- Holds a robot's levelling rod on its stud, and closes the bearing pair at that end.
- Stud: 30 mm across, ending 5 mm beyond the back of the outer bearing's inner ring, with an M10 thread in its end.
- The cap must press on that ring, never on the stud, with about 25 kN.
- A lip seal for a 45 mm shaft sits in the rod's eye, whose face lies 8.75 mm outside the ring's back. It must run on the cap.
- The rod swings through 134° about the stud, in carton dust.
- The cap has to come off with a hexagon key.
- Two per robot, 800 a year.

This cap has to be a clamp and a seal track at once, so its outside and its bore must be concentric. Both are turned in one chucking from C45. The outside is then induction-hardened to 55 HRC, because carton dust under the seal's lip would groove soft steel, and ground true to the bore, to 44.96 mm.

The bore is 30.04 mm and centres the cap on the stud. It is 6 mm deep against the stud's 5, and the 1 mm left over makes sure that the ring takes the force. Between its two chamfers the end face is an annulus from 31.04 to 42.96 mm, and presses the ring with 25,000 / 693 = 36 MPa.

An 18 mm counterbore, 7 mm deep, takes most of the M10 head and leaves a 6 mm floor round an 11 mm hole. At 25 kN the shear round a 16 mm head is 25,000 / (π × 16 × 6) = 83 MPa. With a length of 19 mm the cap stands about 10 mm out of the eye, enough to grip when it is pulled off.

CAD program (build123d, mm):

```python
"""Rod cap."""

import math
from typing import NamedTuple
from build123d import *

class Hub(NamedTuple):
    """A round part of an outline. An outline runs anticlockwise through hubs and corners (x, y) or (x, y, radius)."""
    x: float
    y: float
    r: float


class Pivot(NamedTuple):
    """A pair of ISO 355 taper roller bearings about a DIN 472 circlip, between two lip seals."""
    bore: float
    outside: float
    width: float
    cone: float
    cup: float
    land: float  # the seals run on this diameter
    abutment: float  # largest shoulder at the small end of the inner ring that leaves the cage free
    clip: float
    groove: float
    half: float  # half the width of the eye
    screw: int


def polar(length, angle, start=(0, 0)):
    return (start[0] + length * math.cos(math.radians(angle)), start[1] + length * math.sin(math.radians(angle)))


DRAFT = 2
LEAD_IN = 1
SLIP = 0.04
G_EIGHTH, G_QUARTER, G_HALF = 9.728, 13.157, 20.955  # ISO 228 pipe threads
PITCH = {3: 0.5, 4: 0.7, 5: 0.8, 6: 1, 8: 1.25, 10: 1.5, 12: 1.75, 16: 2, 20: 2.5, 24: 3, G_EIGHTH: 0.907, G_QUARTER: 1.337, G_HALF: 1.814}
CLEAR = {3: 3.4, 4: 4.5, 5: 5.5, 6: 6.6, 8: 9, 10: 11, 12: 13.5, 16: 17.5, 24: 26}
SIDES = {"+X": (1, 0, 0), "-X": (-1, 0, 0), "+Y": (0, 1, 0), "-Y": (0, -1, 0), "+Z": (0, 0, 1), "-Z": (0, 0, -1)}
MAIN = Pivot(50, 90, 21.75, 20, 17, 65, 58, 3, 93.5, 32, 16)  # 30210
SMALL = Pivot(30, 62, 17.25, 16, 14, 45, 37, 2, 65, 27, 10)  # 30206
EYE_NOSE = 5
EYE_CAP = 19
EYE_CAP_SEAT = 12


def bends(outline):
    """Centre, radius (negative where hollow) and the headings in and out of each bend of an outline."""
    runs = []
    for a, b in zip(outline, outline[1:] + outline[:1]):
        grow = getattr(b, "r", 0) - getattr(a, "r", 0)
        span = math.dist(a[:2], b[:2])
        runs.append((math.atan2(b[1] - a[1], b[0] - a[0]) - math.asin(grow / span), math.sqrt(span**2 - grow**2)))
    for node, (come, before), (go, after) in zip(outline, runs[-1:] + runs, runs):
        if isinstance(node, Hub):
            yield node[:2], node.r, come, come + (go - come) % math.tau
            continue
        turn = (go - come + math.pi) % math.tau - math.pi
        lean = math.tan(abs(turn) / 2)
        radius = math.copysign(min([0.48 * min(before, after) / lean, *node[2:]]), turn)
        start = polar(-abs(radius) * lean, math.degrees(come), node)
        yield polar(radius, math.degrees(come) + 90, start), radius, come, come + turn


def arcs(outline, inset=0):
    """Start, middle and end of each bend."""
    return [[polar(radius - inset, math.degrees(heading) - 90, centre) for heading in (come, (come + go) / 2, go)] for centre, radius, come, go in bends(outline)]


def contour(outline, inset=0):
    """The face inside an outline of tangent arcs and lines."""
    if len(outline) == 1:
        return Face(Wire.make_circle(outline[0].r - inset, Plane((*outline[0][:2], 0))))
    corners = arcs(outline, inset)
    edges = [edge for arc, following in zip(corners, corners[1:] + corners) for edge in (Edge.make_three_point_arc(*arc), Edge.make_line(arc[2], following[0]))]
    return Face(Wire(edges))


def boss(outline, foot, top, edge=0, draft=DRAFT, inset=0, on=Plane.XY):
    """An outline raised from foot to top with draft, its top edge rounded."""
    with BuildPart() as lump:
        for height, lean in ((foot, 0), (top, abs(top - foot) * math.tan(math.radians(draft)))):
            with BuildSketch(on.offset(height)):
                add(contour(outline, inset + lean))
        loft(ruled=True)
        if edge:
            fillet(lump.faces().sort_by(Axis(on.origin, on.z_dir * (top - foot)))[-1].edges(), edge)
    return lump.part


def turned(profile, edge=0):
    """A (radius, z) profile revolved about z."""
    with BuildPart() as body:
        with BuildSketch(Plane.XZ) as section:
            with BuildLine():
                Polyline(*profile, close=True)
            make_face()
            if edge:
                fillet([corner for corner in section.vertices() if corner.X > 0], edge)
        revolve(axis=Axis.Z)
    return body.part


def machine(features):
    """Cuts features from the part being built."""
    for kind, side, points, d, depth, cored in features:
        r = d / 2
        if kind == "notch":
            start, end = map(Vector, points)
            add(boss([Hub(0, 0, r), Hub((end - start).length, 0, r)], 2, -depth, draft=0, on=Plane(start, end - start, SIDES[side])), mode=Mode.SUBTRACT)
            continue
        if kind in ("face", "flat"):
            wall = [(r, depth + 1), (r, 0)]
        elif kind == "groove":
            wall = [(r, 0), (r, -depth)]
        elif kind == "sink":
            wall = [(r, 1), (r, -depth), (1, -depth - (r - 1) / math.tan(math.radians(59)))]
        elif kind == "tap":
            core = r - PITCH[d] / 2
            wall = [(r, 1), (r, -depth), (core, -depth), (core, -depth - 3 * PITCH[d])]
        elif kind == "mouth":
            wall = [(r + LEAD_IN, 0), (r - LEAD_IN, -2 * LEAD_IN)]
        elif kind == "edge":
            wall = [(r - depth, 0), (r + depth, -2 * depth)]
        elif kind in ("seat", "bore"):
            wall = [(r + LEAD_IN, 0), (r, -LEAD_IN), (r, -depth)]
        else:
            wall = [(r, 1), (r, -depth)]
        back = {"trough": cored / 2, "edge": r + 2 * depth}.get(kind, 0)
        cutter = turned([(back, wall[0][1]), *wall, (back, wall[-1][1])])
        add([Plane(point, z_dir=SIDES.get(side, side)).location * cutter for point in points], mode=Mode.SUBTRACT)


class Shaft(NamedTuple):
    start: float
    outside: list
    inside: list = []
    mouth: float = LEAD_IN / 2


def stepped(start, steps, edge):
    """The (radius, z) line of stepped diameters; edge is the lead-in on each corner that stands out, negative in a bore."""
    line = []
    for k, (d, end) in enumerate(steps):
        r = d / 2
        first, last = (not 0 <= n < len(steps) or (d - steps[n][0]) / edge > 3 for n in (k - 1, k + 1))
        line += [(r - edge, start), (r, start + abs(edge))] if first else [(r, start + 2 * (abs(d - steps[k - 1][0]) < 1))]
        line += [(r, end - abs(edge)), (r - edge, end)] if last else [(r, end)]
        start = end
    return line


SPRING_CAP, ROD_CAP = (Shaft(0, [(size.land - SLIP, EYE_CAP)], [(size.bore + SLIP, EYE_NOSE + 1), (CLEAR[10], EYE_CAP_SEAT), (18, EYE_CAP)]) for size in (MAIN, SMALL))
shaft = ROD_CAP
features = ()

outside = stepped(shaft.start, shaft.outside, LEAD_IN)
inside = stepped(shaft.start, shaft.inside, -shaft.mouth) if shaft.inside else [(0, shaft.start), (0, outside[-1][1])]
with BuildPart() as body:
    add(turned(outside + inside[::-1]))
    machine(features)

result = body.part
```
